In a robot's wrist, a reducer swings a fork that carries the tool. One cheek of the fork is a ring around the reducer, and a part must join the two. The datum is the cheek's outer face, on the swing axis.
- Cheek: bore 218 mm; ten M8 threads on 240 mm, starting at 18°; two 8 mm dowels on the same circle at 0° and 180°.
- Reducer output: 152 mm across, its face 33 mm inside the datum, with a 60 mm centring recess, 5 mm deep.
- Output threads, M8, 18 mm deep, in three groups at 120°: five at radius 64, 15° apart, and two at radius 48, 13° either side of the group's middle.
- Torque 800 Nm rated, 2,000 Nm at peak, both ways.
- All screws go in from outside.
- Dusty hall. 40 a year.

The part has to bridge 33 mm of depth and pass 2,000 Nm, so I make it a solid stepped disc, turned from 6061 bar. Aluminium keeps weight off the end of the arm.

The flange is 266 mm across and 26 mm thick. Behind it a 217.88 mm step centres it in the cheek, and a 152 mm boss reaches in to the reducer, where a 59.96 mm spigot centres it.

Both joints hold by friction. At about 18 kN a screw and a friction of 0.15, the 21 inner screws pass 21 × 18,000 × 0.15 × 0.059 = 3,300 Nm, and the ten outer ones on radius 120 pass 3,200 Nm. The dowels fix the plate's angle on the fork. All heads are sunk 9 mm, so nothing stands out to catch. The inner screws clamp through 50 mm of metal, which makes them long, springy and slow to loosen.

The part in build123d (millimetres):

```python
"""Side plate. Takes the output of the reducer (J5, the robot's fifth joint) to the fork's ring-shaped cheek."""

from collections import namedtuple
from math import cos, radians, sin
from build123d import *

FIT = 0.04
WIDE_FIT = 0.12
LEAD = 0.8  # lead-in chamfer
EDGE = 2  # chamfer on the flange's outer rim
BLEND_R = 5
CLEARANCE = {3: 3.4, 4: 4.5, 5: 5.5, 6: 6.6, 8: 9, 10: 11, 12: 13.5, 16: 17.5, 20: 22}  # ISO 273
COUNTERBORE = {4: 8, 5: 10, 6: 11, 8: 15, 10: 18, 12: 20, 16: 26}
Reducer = namedtuple("Reducer", "ring pcd screw web lug body pilot depth output reach bore lobes")
ROLL_GEAR = Reducer(ring=212, pcd=194, screw=8, web=14, lug=24, body=178, pilot=150, depth=30, output=152, reach=42, bore=44, lobes=39)
BEND_GEAR = ROLL_GEAR._replace(bore=36)
WRIST_SPIGOT_D = 60
WRIST_SPIGOT_H = 4
SPIGOT_H = 5
HEAD_FACE = 95
LEFT_CHEEK = 170
LEFT_BORE_D = 218
SIDE_PLATE_D, SIDE_PLATE_T, SIDE_PCD, SIDE_SCREWS = 266, 26, 240, 10
BEND_SCREWS = [(64, -30), (64, -15), (64, 0), (64, 15), (64, 30), (48, -13), (48, 13)]  # radius and angle in each of three groups
X = Vector(1, 0, 0)
Y = Vector(0, 1, 0)
HERE, FLIP = Location(), Rot(180, 0, 0)


def aim(origin, z, x):
    return Location(Plane(origin, x_dir=x, z_dir=z))


def up(z):
    return Pos(0, 0, z)


def turn(angle):
    return Rot(0, 0, angle)


def polar(r, angle):
    return r * cos(radians(angle)), r * sin(radians(angle))


def circle_of(count, pcd, face=HERE, start=0):
    """Places on a bolt circle. Every place has its z out of the face."""
    return [face * turn(start + 360 * k / count) * Pos(pcd / 2, 0) for k in range(count)]


def lifted(places, height):
    return [place * up(height) for place in places]


def within(frame, places):
    return [frame * place for place in places]


J5_SEAT = aim((0, HEAD_FACE, 0), -Y, X)
WRIST_OUTPUT = up(-ROLL_GEAR.reach) * FLIP
BEND_HOLES = [WRIST_OUTPUT * Pos(*polar(r, 120 * k + angle)) for k in range(3) for r, angle in BEND_SCREWS]
SIDE = aim((0, LEFT_CHEEK, 0), Y, X)
SIDE_HOLES, SIDE_DOWELS = circle_of(SIDE_SCREWS, SIDE_PCD, start=18), circle_of(2, SIDE_PCD)
CUT = Mode.SUBTRACT
ON_FACE = (Align.CENTER, Align.CENTER, Align.MIN)


def rod(d, z0, z1, places=(HERE,), mode=Mode.ADD):
    with Locations(*lifted(places, min(z0, z1))):
        Cylinder(d / 2, abs(z1 - z0), align=ON_FACE, mode=mode)


def turned(profile, places=(HERE,), mode=Mode.ADD, blends=()):
    """Revolves corners (diameter, z) or (diameter, z, chamfer) about the z of each place; blends are the numbers of the rounded corners."""
    corners = [Vector(row[0] / 2, row[1]) for row in profile]
    points = []
    for k, (corner, row) in enumerate(zip(corners, profile)):
        neighbours = corners[k - 1], corners[(k + 1) % len(corners)]
        points += [corner + (n - corner).normalized() * row[2] for n in neighbours] if len(row) > 2 else [corner]
    with BuildSketch(Plane.XZ) as half:
        Polygon(*points, align=None)
        for k in blends:
            fillet(half.vertices().sort_by_distance(corners[k])[0], BLEND_R)
    solid = Solid.revolve(half.sketch.face(), 360, Axis.Z)
    with Locations(*places):
        add(solid, mode=mode)


def drilled(places, d, depth):
    """Blind holes with the drill's point."""
    turned([(0, 0), (d, 0), (d, -depth), (0, -depth - 0.3 * d)], places, CUT)


def cleared(places, d, grip, sunk=0):
    """Screw holes from the joint face up through the grip, and a counterbore above it."""
    rod(CLEARANCE[d], 0, grip, places, CUT)
    if sunk:
        rod(COUNTERBORE[d], grip, grip + sunk, places, CUT)


output = HEAD_FACE + BEND_GEAR.reach - LEFT_CHEEK
with BuildPart() as plate:
    turned([(0, output - WRIST_SPIGOT_H), (WRIST_SPIGOT_D - FIT, output - WRIST_SPIGOT_H, LEAD), (WRIST_SPIGOT_D - FIT, output),
            (BEND_GEAR.output, output, LEAD),
            (BEND_GEAR.output, -SPIGOT_H), (LEFT_BORE_D - WIDE_FIT, -SPIGOT_H, LEAD), (LEFT_BORE_D - WIDE_FIT, 0), (SIDE_PLATE_D, 0, LEAD),
            (SIDE_PLATE_D, SIDE_PLATE_T, EDGE), (0, SIDE_PLATE_T)])
    cleared(within(SIDE.inverse() * J5_SEAT, BEND_HOLES), 8, SIDE_PLATE_T - 9 - output, 9)
    cleared(SIDE_HOLES, 8, SIDE_PLATE_T - 9, 9)
    rod(8, 0, SIDE_PLATE_T, SIDE_DOWELS, CUT)
    drilled([up(SIDE_PLATE_T)], 10, 2)  # centre mark

result = plate.part
```
